A robot's trunk is a box frame, and this is its left wall, which carries the shoulder drive. Datum: the shoulder axis and the drive's flange face, which bears on the wall from outside.

- Drive: 90 mm body through the wall, eight M5 on a 100 mm circle. Reaction 261 N m.
- Floor plate: its top is 386 mm below the axis.
- Shelf: 78 mm below, two M5.
- Tie bar to the other wall: 58 mm above and 27 ahead, one M6.
- Rear panel: 53 mm behind the axis. Chest cover: 69 mm ahead.
- Back cover: 61 mm behind the axis. Flank cover: outboard of the wall. These two and the chest cover take two M4 each in this wall, the rear panel three.
- Light ring: three M3 at 68 mm radius, over the top.
- Battery: its side is 15 mm inboard of the datum.
- The arms squeeze a load: 330 N outward, 990 mm below the axis with the arm hanging.

50 a year; weight matters, and cables must reach through.

Two loads meet here. The squeeze tips the shoulder with up to 327 N m; shelf and tie, 136 mm apart, take it across to the other wall with about 2.4 kN each. Little of it goes further down. The drive's reaction does, in the plane of the plate.

So below the shelf two windows, 76 mm wide, leave rails of 18 × 13 mm. Their centres are 94 mm apart and each carries 261 / 0.094 = 2.8 kN. Where a 4 mm cover thread crosses a rail that is 15 MPa, so 6061 is enough.

Thickness is 13 mm, which leaves 2 mm to the battery and room for M8 threads in the foot. Three M8 from below and two dowels set the plate on the floor plate.

The head is rounded at 72 mm, just enough for the light ring's screws, and cut flat 59 mm ahead of the axis, inside the chest cover. Threads for covers and rear panel are cut straight into the plate. It is milled from both sides.

CAD program (OpenSCAD, mm):

```openscad
// Left side plate. x outward, y to the rear, z up, from the middle of the hip axis:
// the shoulder axis lies at y = 197, z = 572, and the drive's flange face at x = 142.

$fn = 96;
FINE = 240;  // facets of the large radii
eps = 0.01;

SHOULDER_Y = 197;
SHOULDER_Z = 572;
SHOULDER = [SHOULDER_Y, SHOULDER_Z];

// the large drive
DRIVE_BODY = 90;
DRIVE_END = -35;
STACK_PCD = 100;
RING_M = 5;
FLANGE_T = 7;
FLANGE_Z = DRIVE_END - FLANGE_T;

LEAD_IN = 0.5;
DOWEL_FIT = 0.02;
DOWEL_D = 6;
FRAME_DOWEL = 20;
NECK_Z = 170;
WAIST_T = 16;
FRAME_Y = [138, 250];
PITCH_X = 184;
SIDE_T = 13;
PANEL_T = 3;
SIDE_X = [PITCH_X + FLANGE_Z - SIDE_T, PITCH_X + FLANGE_Z];
SIDE_MID = SIDE_X[0] + SIDE_T / 2;
SIDE_Z = NECK_Z + WAIST_T;
SIDE_R = 72;
SHELF_Z = [488, 500];
LAMP_R = 68;
FAR = 700;

POINT = tan(31);  // of a 118 degree drill

function polar(r, a, about = [0, 0]) = about + r * [cos(a), sin(a)];
function grid(us, vs) = [for (u = us, v = vs) [u, v]];
function pitch(d) = lookup(d, [[3, 0.5], [4, 0.7], [5, 0.8], [6, 1], [8, 1.25]]);
function clearance(d) = lookup(d, [[3, 3.4], [4, 4.5], [5, 5.5], [6, 6.6], [8, 9]]);

// places in (y, z)
MOUNT_SPOTS = [for (a = [0:30:330]) if (a % 90 != 0) polar(STACK_PCD / 2, a, SHOULDER)];
LAMP_SPOTS = [for (a = [40, 90, 140]) polar(LAMP_R, a, SHOULDER)];
TIE_AT = polar(SIDE_R - 7.5, 115, SHOULDER);
SHELF = grid([165, 225], [(SHELF_Z[0] + SHELF_Z[1]) / 2]);
CHEST_TABS = grid([150], [228, 460]);
BACK_TABS = grid([238], [280, 380]);
FLANK = grid([194], [226, 478]);

module oblong(u0, u1, v0, v1, r = 0) {
    offset(r = r) offset(delta = -r)
        translate([u0, v0]) square([u1 - u0, v1 - v0]);
}

module holes(d, spots) {
    for (at = spots) translate(at) circle(d = d);
}

// A blind tapped hole with its run-out, upwards from the origin.
// grip: how much the screw passes before the thread begins.
module tapped(d, length, grip) {
    r = d / 2;
    core = r - pitch(d) / 2;
    thread = length - grip + 2 * pitch(d);
    end = thread + 2 * pitch(d);
    rotate_extrude()
        polygon([[0, -eps], [r, -eps], [r, thread], [core, thread],
                 [core, end], [0, end + core * POINT]]);
}

// A blind dowel hole with the drill's run-out, upwards from the dowel's outer end.
module reamed(d, length) {
    r = (d - DOWEL_FIT) / 2;
    core = r - 0.09;
    end = length + 0.5;
    rotate_extrude()
        polygon([[0, -7], [r, -7], [r, end], [core, end],
                 [core, end + 1], [0, end + 1 + core * POINT]]);
}

// The plate's outline in (y, z), with the inner corner below the shoulder rounded.
module side_outline() {
    difference() {
        offset(r = -12) offset(delta = 12) {
            translate(SHOULDER) circle(SIDE_R, $fn = FINE);
            oblong(FRAME_Y[0], FRAME_Y[1], SIDE_Z, SHOULDER_Z);
        }
        oblong(0, FRAME_Y[0], 0, FAR);
    }
}

module side_section() {
    difference() {
        side_outline();
        for (zs = [[238, 330], [348, 462]])
            oblong(156, 232, zs[0], zs[1], 15);

        // the drive's pilot bore and its screws
        translate(SHOULDER) circle(d = DRIVE_BODY, $fn = FINE);
        holes(clearance(RING_M), MOUNT_SPOTS);

        // tapped right through
        holes(4, concat(CHEST_TABS, BACK_TABS, FLANK));
        holes(3, LAMP_SPOTS);

        holes(clearance(5), SHELF);
        holes(clearance(6), [TIE_AT]);
    }
}

module left_side_plate() {
    difference() {
        translate([SIDE_X[0], 0, 0]) rotate([90, 0, 90])
            linear_extrude(SIDE_T) side_section();

        // lead-in of the pilot bore
        translate([SIDE_X[1] - LEAD_IN - eps, SHOULDER_Y, SHOULDER_Z]) rotate([90, 0, 90])
            cylinder(h = LEAD_IN + 2 * eps, r1 = DRIVE_BODY / 2 - eps,
                     r2 = DRIVE_BODY / 2 + LEAD_IN + eps, $fn = FINE);

        // foot screws
        for (y = [152, 194, 236])
            translate([SIDE_MID, y, SIDE_Z]) tapped(8, 25, 7.5);

        // rear panel screws
        for (z = [222, 345, 475])
            translate([SIDE_MID, FRAME_Y[1], z]) rotate([90, 0, 0]) tapped(4, 12, PANEL_T);

        // foot dowels
        for (y = [173, 215])
            translate([SIDE_MID, y, SIDE_Z - 10]) reamed(DOWEL_D, FRAME_DOWEL);
    }
}

left_side_plate();
```
